A small housing on the outside wall of a sandblast cabinet holds the lamp's switch and its 12 V socket, and covers the joint between their wires and the lamp's lead. The lead comes through an M12 gland in the wall, which is the datum; the wall has M4 screw holes 54 mm to the left and right of it. The rocker switch snaps into a cut-out of 19.4 × 13 mm in a 2 mm wall, has a 21 × 15 rim and reaches 20 mm behind the face, with push-on terminals and bending wires after that, for which 25 mm is wanted. The socket needs a 12.2 mm hole and reaches 18.5 mm. A plug pair must lie inside as well. The air is dusty, the voltage is harmless, and 3,000 boxes are made a year.

Depth decides this box. The switch takes 20 mm and the wires behind it want 25, so it is 46 mm deep; 90 × 56 mm at the base leaves room for the gland's nut and the plug pair between and below the fittings.

It is a plain cup in ABS, open toward the wall. The cabinet's panel closes it, so it needs no lid. The walls are 2 mm all over, which is also the thickness that the switch's snaps are made for.

Switch and socket sit side by side, 24 mm either side of the middle, both in the front face. Their openings and the two screw holes then all point the same way as the mould opens, so the tool needs no slides. The sides have 1.5 degrees of draft, and the corners are rounded inside and out.

Two ears, 3 mm thick, reach out to the M4 holes, so the screws can be driven from outside once the wires are tucked in.

CAD program (CadQuery, mm):

```python
"""Switch box."""

import cadquery as cq

CLEAR = {4: 4.5, 5: 6, 6: 7.5}  # clearance holes by screw size; this box uses only M4
PLASTIC = 2
BOX = (90, 56, 46)
BOX_EARS = 54
SWITCH_X = -24
SOCKET_X = 24


def block(size, r, height, draft=0):
    """A rounded rectangle at z = 0 that narrows toward its top."""
    section = cq.Sketch().rect(*size).vertices().fillet(r)
    return cq.Workplane("XY").placeSketch(section).extrude(height, taper=draft)


def grown(size, by):
    return size[0] + 2 * by, size[1] + 2 * by


size, high = BOX[:2], BOX[2]
case = block(size, 6, high, 1.5).faces(">Z").edges().fillet(3)
ears = block((2 * BOX_EARS + 16, 18), 8, PLASTIC + 1, 2)
cavity = (
    block(grown(size, -PLASTIC), 6 - PLASTIC, high - PLASTIC, 1.5)
    .faces(">Z")
    .edges()
    .fillet(1)
)

ear_holes = (
    cq.Workplane("XY")
    .pushPoints([(-BOX_EARS, 0), (BOX_EARS, 0)])
    .circle(CLEAR[4] / 2)
    .extrude(8, both=True)
)
socket = cq.Workplane("XY", origin=(SOCKET_X, 0, high)).circle(12.2 / 2).extrude(8, both=True)
# for a 21 x 15 rocker switch in a 2 mm wall
switch = cq.Workplane("XY", origin=(SWITCH_X, 0, high)).box(19.4, 13, 8)

result = case.union(ears).cut(cavity).cut(ear_holes).cut(socket).cut(switch)
```
